Above a pool robot's pump a half-round hood swings to send the water up, left or right. This part surrounds the hood and leads the three streams away, about 14 m³/h in all.

Datum: x rearward from the front axle, y from the centreline, z up from the track's underside.

- Hood: radius 50.5 about an axis along x at z = 180, from x = 45 to 121, swinging 32 degrees each way. Its window is 46 wide ahead of x = 78 and 28 behind. Its skirts end 80 degrees from the crown.
- The hood's motor, 22 across, lies on that axis from x = 0 to 37, with two lugs that keep it from turning: 30 over both, 2 thick, from x = 28 to 35. Its lower half and that of the hood's journals, 8 across in front and 5 behind, rest in the pump duct, whose rim is at z = 180.
- Screws of 4.2 come down at (52, ±60) and (129.5, ±30).
- Upward outlet: a hole in the lid's liner at z = 252.3, x 92 to 122.5, 62 wide.
- Side outlets: grilles slip over the ends at y = ±128 and need something to snap on, at x = 87 and 111.
- 100,000 a year, in pool water.

The core of it is a drum with 0.5 mm of clearance round the hood, which seals well enough without rubbing. In its crown is a throat, 46 mm wide as far back as x = 95 and 28 mm behind that. It opens into an elbow and a chimney of 30.5 x 62 mm, which ends 0.3 mm under the liner.

The side ducts start where the swing puts the skirt's edge: 80 - 32 = 48 degrees from the crown. In the middle both are all but shut; at full swing one is open and the window has left most of the throat. The ducts are 42 x 36 mm outside, with a V-shaped floor. Each ends in two barbs for its grille and two stops that set its depth.

The underside carries half of the seats for the hood's journals and motor, so the four screws that hold the part also close those bearings.

PP with 2.5 mm walls, 2.1 mm in the side ducts, is light and ignores chlorine. The mould forms the chimney from above and each side duct with a slide.

The model, in CadQuery:

```python
"""Manifold. Leads the flow up into the lid and out to both sides. Each side duct ends in two stops and two barbs for its grille."""

import math
import cadquery as cq

WALL = 2.5
DRAFT = 0.7
SHUT_OFF = 4  # degrees, where the halves of a mould shut on each other
FAR = 400  # reach of trimming bodies
CLEAR = 4.6
BRANCH_X, BRANCH_Z, BRANCH_END, BRANCH_WALL = (78, 120), (180, 216), 128, 2.1  # the manifold's side ducts
BRANCH_BARBS = (87, 111)
BRANCH_FLOOR = [(BRANCH_X[1], 190), (94, BRANCH_Z[0]), (BRANCH_X[0], 193.7)]
PUMP_X = 83
HOOD_Z = 180
THROAT = 14  # half width of the narrow rear part of the throat, and of the hood's window
FRONT_THROAT = 23  # half width of their wide front part
CASE_X, CASE_R = (41, 125), 53.5  # pump duct and manifold
DUCT_POSTS = [(52, 60), (52, -60), (129.5, 30), (129.5, -30)]
CHIMNEY_Z, CHIMNEY_X, CHIMNEY_HALF = 252, (91, 123), 31
SERVO_D = 22
SERVO_X = (0, 37)


def pad(x0, x1, y0, y1, z0, z1, r=0, draft=DRAFT):
    """A rectangle, true at z0, drawn to z1 and narrowing on the way."""
    plane = cq.Workplane("XY", origin=((x0 + x1) / 2, (y0 + y1) / 2, z0))
    if r:
        section = cq.Sketch().rect(x1 - x0, y1 - y0).vertices().fillet(r)
        return plane.placeSketch(section).extrude(z1 - z0, taper=draft)
    return plane.rect(x1 - x0, y1 - y0).extrude(z1 - z0, taper=draft)


def shrunk(corners, by):
    """A convex outline, moved inward."""
    spots = [cq.Vector(*c) for c in corners]
    result = []
    for k, spot in enumerate(spots):
        u, v = ((spots[j % len(spots)] - spot).normalized() for j in (k - 1, k + 1))
        p = spot + (u + v).normalized() * (by / math.sin(u.getAngle(v) / 2))
        result.append((p.x, p.y))
    return result


def on_hood_axis(r, x0, x1):
    """A cylinder on the hood's axis."""
    return cq.Workplane("YZ", origin=(x0, 0, HOOD_Z)).circle(r).extrude(x1 - x0)


def branch_bore():
    (x0, x1), top = BRANCH_X, BRANCH_Z[1]
    corners = shrunk([(x1, top), (x0, top), *reversed(BRANCH_FLOOR)], BRANCH_WALL)
    section = cq.Sketch().polygon([*corners, corners[0]]).vertices().fillet(3)
    return cq.Workplane("XZ", origin=(0, BRANCH_END, 0)).placeSketch(section).extrude(BRANCH_END - 30, taper=0.55)


def branch_bevels():
    """They give the side duct's floor the V of the grille's outline."""
    (x0, x1), z0 = BRANCH_X, BRANCH_Z[0]
    right, left = BRANCH_FLOOR[0][1], BRANCH_FLOOR[2][1]
    wedge = (
        cq.Workplane("XZ", origin=(0, 140, 0))
        .polyline([(x1 + 1, right), *BRANCH_FLOOR, (x0 - 1, left), (x0 - 1, z0 - 1), (x1 + 1, z0 - 1)])
        .close()
        .extrude(90)
    )
    return wedge.intersect(pad(70, 130, CASE_R + 0.2, 150, z0 - 1, z0 + 20, draft=SHUT_OFF))


def manifold_drum(inset):
    x0, x1 = CASE_X
    return on_hood_axis(CASE_R - inset, x0 - 1, x1 + 1).intersect(
        pad(x0 + inset, x1 - inset, -60, 60, HOOD_Z, 260, draft=0.6)
    )


def elbow_sides(inset):
    """They close in toward the top, and are as far apart as the throat's edges where they leave the drum."""
    half = FRONT_THROAT + 3.2 + WALL - inset
    return pad(0, FAR, -half, half, HOOD_Z, 260, draft=SHUT_OFF)


def manifold_body(inset):
    """A drum round the hood; the throat in its crown leads into an elbow, which rises toward the chimney."""
    x0 = CASE_X[0] + 8 + inset
    low, high = (x0, 238 - inset * 0.6), (76, CHIMNEY_Z - inset)
    elbow = (
        cq.Workplane("XZ")
        .polyline([(x0, HOOD_Z), low, high, (FAR, CHIMNEY_Z - inset), (FAR, HOOD_Z)])
        .close()
        .extrude(40, both=True)
        .edges(cq.selectors.NearestToPointSelector((low[0], 0, low[1])))
        .fillet(10 - inset)
        .edges(cq.selectors.NearestToPointSelector((high[0], 0, high[1])))
        .fillet(30 - inset)
        .intersect(pad(x0 + 0.5, CHIMNEY_X[0] + 1, -30, 30, HOOD_Z, 260, draft=0.6))
        .intersect(elbow_sides(inset))
    )
    return manifold_drum(inset).union(elbow)


def chimney_room():
    """Open to the top, with the drum for its floor but for the throat."""
    well = pad(CHIMNEY_X[0], CHIMNEY_X[1] - 1.5, -CHIMNEY_HALF, CHIMNEY_HALF, CHIMNEY_Z + 1, HOOD_Z + 40, 3)
    floor = manifold_drum(0)
    for x, half in ((FAR, THROAT), (CHIMNEY_X[0] + 4, FRONT_THROAT)):
        floor = floor.cut(pad(0, x, -half - 0.2, half + 0.2, CHIMNEY_Z, HOOD_Z))
    return well.cut(floor)


# side duct with its stops and barbs
(x0, x1), top = BRANCH_X, BRANCH_Z[1]
barb = [(BRANCH_END - 3.3, top - 1), (BRANCH_END - 3.3, top + 1), (BRANCH_END - 2.7, top + 1), (BRANCH_END - 0.6, top - 0.1), (BRANCH_END - 0.6, top - 1)]
(tip, low), stop = BRANCH_FLOOR[1], (BRANCH_END - 8, BRANCH_END - 5.62)
branch = (
    pad(x0, x1, 20, BRANCH_END, *BRANCH_Z, draft=0.6)
    .cut(branch_bevels())
    .union(pad(x0 + 4, x1 - 4, *stop, top - 1, top + 2.5))
    .union(pad(tip - 3, tip + 5, *stop, low + 2.6, low - 2.5))
)
for x in BRANCH_BARBS:
    branch = branch.union(cq.Workplane("YZ", origin=(x - 4, 0, 0)).polyline(barb).close().extrude(8))

# chimney, widening downward
chimney_foot = HOOD_Z + 30
spread = (CHIMNEY_Z - chimney_foot) * math.tan(math.radians(0.55))
chimney_half = CHIMNEY_HALF + WALL + spread
chimney = pad(CHIMNEY_X[0] - WALL - spread, CHIMNEY_X[1] + 1 + spread, -chimney_half, chimney_half,
              chimney_foot, CHIMNEY_Z, 5 + spread, 0.55)

# servo cradle
servo_x0, servo_x1 = SERVO_X
cradle = (
    on_hood_axis(SERVO_D / 2 + 2.5, servo_x0 - 2.5, CASE_X[0] + 1)
    .intersect(pad(servo_x0 - 2.4, 50, -20, 20, HOOD_Z, 200))
    .union(pad(servo_x1 - 12, CASE_X[0] + 1, -18, 18, HOOD_Z, HOOD_Z + 3.5))
)

manifold = (
    manifold_body(0)
    .union(chimney)
    .union(branch)
    .union(branch.mirror("XZ"))
    .union(cradle)
)
posts = cq.Workplane("XY", origin=(0, 0, HOOD_Z)).pushPoints(DUCT_POSTS)
manifold = manifold.union(posts.circle(11 / 2).extrude(3, taper=DRAFT))
for x, y in DUCT_POSTS[:2]:
    manifold = manifold.union(pad(x - 4, x + 4, *sorted((y * 0.85, y)), HOOD_Z, HOOD_Z + 3))

bore = branch_bore()
manifold = (
    manifold.cut(manifold_body(WALL))
    .cut(bore)
    .cut(bore.mirror("XZ"))
    .cut(chimney_room())
)

# seats of the hood's journals and of its motor, half in the duct and half in the manifold
seat_r = SERVO_D / 2 + 0.1
manifold = (
    manifold.cut(on_hood_axis(seat_r - 3, servo_x0 - 3, servo_x0 + 3))
    .cut(on_hood_axis(seat_r, servo_x0 - 0.1, CASE_X[0] - 0.2))
    .cut(on_hood_axis(4.2, servo_x0, PUMP_X))
    .cut(on_hood_axis(2.7, servo_x0, CASE_X[1] + 1))
    .cut(pad(servo_x1 - 9.1, servo_x1 - 1.9, -15.1, 15.1, HOOD_Z - 1.1, HOOD_Z + 1.1, draft=0))
)

post_holes = cq.Workplane("XY", origin=(0, 0, HOOD_Z)).pushPoints(DUCT_POSTS).circle(CLEAR / 2).extrude(3)
result = manifold.cut(post_holes)
```
